Please design the lid that closes the underside of a drone's motor pod. Take the pod's axis and its flat lower rim as datum, with 0° pointing away from the craft.

The rim is a ring 79 mm outside and 75 mm inside. Three bosses, 8 mm wide and tapped M3, end flush with it at radius 32, at 0°, 120° and 240°. A lamp, 20 mm along the arm, 26 across and 11 high, is glued under the pod with its middle 36 mm toward the craft, and must stay visible from below. In the centre, a speed controller's connector block of 20 x 12 mm reaches 1 mm below the rim.

Some spray and rinse water gets in past the motor and must not stand there. Apart from handling and knocks when the arm is folded, nothing loads the lid. Crop chemicals wet it daily. Six go on each craft, 1,200 a year.

At 1,200 a year a simple two-part mould pays, and glass-filled nylon gives a stiff lid with a 2 mm wall.

The lid is 5 mm deep and hollowed by 3 mm at its middle, which leaves at least 1.7 mm under the controller's connectors. Its outside matches the 79 mm pod, with a 4 mm round at the lower edge, where the wall thins to about 1.9 mm. Slight drafts let it leave the mould.

At the three bosses the plastic stays solid to the rim, 9 mm wide, so the M3 screws clamp it against metal without bending the floor. Their heads are countersunk.

A notch toward the craft leaves 0.3 to 0.6 mm round the lamp, which shines past the lid and needs no window.

For drainage the floor runs into a conical nub, 7 mm long and 7 mm across at its tip, with a bore that narrows to 4 mm. Water that passes it drips off the nub's end instead of creeping along the underside.

A level floor would keep a film, so its upper face rises by 1.2 mm from the bore to the edge (2°), and only single drops cling to it. This thickens the floor from 2 mm at the bore to 3.1 mm near the edge and adds about 4 g to each lid.

Surface tension sets the bore's end. A 2 mm hole can hold back about 15 mm of clean water, while the connectors hang only 11 mm above the nub's end. A 4 mm hole holds back only about 7 mm, less than the bore's own 9 mm, so no water backs up onto the floor. At most 0.2 ml stays behind, inside the bore.

The part in build123d (millimetres):

```python
"""Pod cover."""

import math
from build123d import *

DOWN = (Align.CENTER, Align.CENTER, Align.MAX)
CUT = Mode.SUBTRACT
CLEAR = {3: 3.2, 4: 4.3, 5: 5.3}  # ISO 273 fine clearance holes
SINK = {3: 6.8, 4: 9.0}  # countersinks for ISO 10642
POD_R = 39.5
POD_WALL = 2
BOSS_CIRCLE = 32
BOSS_R = 4
BOSS_WEB = POD_R - POD_WALL - BOSS_CIRCLE
COVER_H, COVER_WALL, COVER_ROUND, NUB_D, NUB_H, DRAIN_D = 5, 2, 4, (10, 7), 7, 4
COVER_FALL = 2  # degrees, from the floor's edge to the drain
LAMP_X, LAMP_SIZE = -36, (20, 26, 11)


def polar(r, angle):
    return r * math.cos(math.radians(angle)), r * math.sin(math.radians(angle))


COVER_SCREWS = [polar(BOSS_CIRCLE, a) for a in (0, 120, 240)]


def cover_outside():
    """The pod's cover before it is hollowed; its rim lies at z = 0."""
    with BuildPart() as cover:
        Cone(POD_R - 0.1, POD_R, COVER_H, align=DOWN)
        fillet(cover.edges().filter_by(GeomType.CIRCLE).sort_by(Axis.Z)[0], COVER_ROUND)
        with Locations((0, 0, -COVER_H)):
            Cone(NUB_D[1] / 2, NUB_D[0] / 2, NUB_H, align=DOWN)
        with Locations(*[Pos(x, y, -COVER_H) * Rot(180, 0, 0) for x, y in COVER_SCREWS]):
            Cone(CLEAR[3] / 2, CLEAR[3] / 2 + 0.1, COVER_H, align=DOWN, mode=CUT)
            Cone(0, SINK[3] / 2, SINK[3] / 2, align=DOWN, mode=CUT)
        with BuildSketch(Plane.XY.offset(-COVER_H)):  # notch for the lamp
            with Locations((LAMP_X, 0)):
                RectangleRounded(LAMP_SIZE[0] + 1.2, LAMP_SIZE[1] + 1.2, 2.6)
        extrude(amount=COVER_H, taper=3, mode=CUT)
    return cover.part


def cover_room():
    """The hollow of the pod's cover; its floor falls to the drain."""
    mouth, depth = NUB_D[0] / 2 - 1.5, COVER_H - COVER_WALL
    with BuildPart() as room:
        with BuildSketch():
            Circle(POD_R - POD_WALL)
            with PolarLocations(BOSS_CIRCLE + BOSS_WEB / 2, len(COVER_SCREWS)):
                SlotCenterToCenter(BOSS_WEB, 2 * BOSS_R + 1, mode=CUT)
        extrude(amount=-depth, taper=1)
        Cone(mouth, mouth + depth / math.tan(math.radians(COVER_FALL)), depth, align=DOWN, mode=Mode.INTERSECT)
    return room.part


with BuildPart() as cover:
    add(cover_outside())
    add(cover_room(), mode=CUT)
    with Locations((0, 0, COVER_WALL - COVER_H)):  # the nub drains the pod; its end is too wide for water to back up onto the floor
        Cone(DRAIN_D / 2, NUB_D[0] / 2 - 1.5, NUB_H + COVER_WALL, align=DOWN, mode=CUT)

result = cover.part
```
